Background: in a foot-operated cymbal stand, a vertical rod is pulled down by a link. This part joins the two. Datum: the link pin's axis, on the rod's centreline.

- Link: an eye 13 mm wide and 5.15 mm in outside radius, swinging on a 5 mm pin. The pin must stay fixed in this part.
- Rod: 7 mm, threaded M7 x 1, coming from above. A nut, 11 mm across flats, locks it. The rod's end must not touch the eye.
- Load: 235 N down and up to 140 N forward, at the pin.
- Motion: 77 mm up and down, past a post whose face is 14 mm behind the rod's axis.
- Quantity: 10,000 a year, used indoors.

A U of steel strip does the job: two ears for the pin and a web for the rod. DC01 takes the tight bends, and the part is blanked, bent, drilled and reamed through both ears for the pin, tapped and chromed.

The ears are 14 mm apart, which leaves the eye 0.5 mm on each side. Their 4.98 mm holes grip the pin, so the wear falls in the greased eye.

The web is 4 mm thick and threaded M7 x 1, which gives four turns. The lock nut bears on its flat top and steadies it against the forward pull. Under 235 N, the web bends across an 18 mm span. Beside the hole, 235 x 18 / 4 / 16 mm³ gives 66 MPa.

The web's underside is 7.5 mm above the pin. That leaves 2.3 mm over the eye, room for a millimetre of rod to stand through. The strip is 13 mm wide and passes the post with 7.5 mm to spare.

CAD program (CadQuery, mm):

```python
"""Link bracket. Origin on the link pin, x along the pin, y up the rod; tapped M7 for the rod, and locked by the rod nut."""

import cadquery as cq

ROD_D = 7
AXLE_SEAT = 4.98
LINK_W = 13
BRACKET_T, BRACKET_GAP, BRACKET_DROP, BRACKET_BEND = 4, 14, 11.5, 2.5
EDGE = 0.5


def arch(width, top, bend):
    return (
        cq.Workplane("XY", origin=(0, -LINK_W / 2, 0))
        .box(width, top + LINK_W / 2, LINK_W, centered=(True, False, True))
        .edges("|Z and >Y")
        .fillet(bend)
    )


BRACKET_W = BRACKET_GAP + 2 * BRACKET_T

bracket = (
    arch(BRACKET_W, BRACKET_DROP, BRACKET_BEND + BRACKET_T)
    .cut(arch(BRACKET_GAP, BRACKET_DROP - BRACKET_T, BRACKET_BEND))
    .edges("|X and <Y")
    .fillet(LINK_W / 2 - EDGE)
)

axle_hole = cq.Workplane("YZ", origin=(-BRACKET_W / 2, 0, 0)).circle(AXLE_SEAT / 2).extrude(BRACKET_W)
rod_hole = cq.Workplane("XZ").circle(ROD_D / 2).extrude(-BRACKET_DROP)

result = bracket.cut(axle_hole).cut(rod_hole)
```
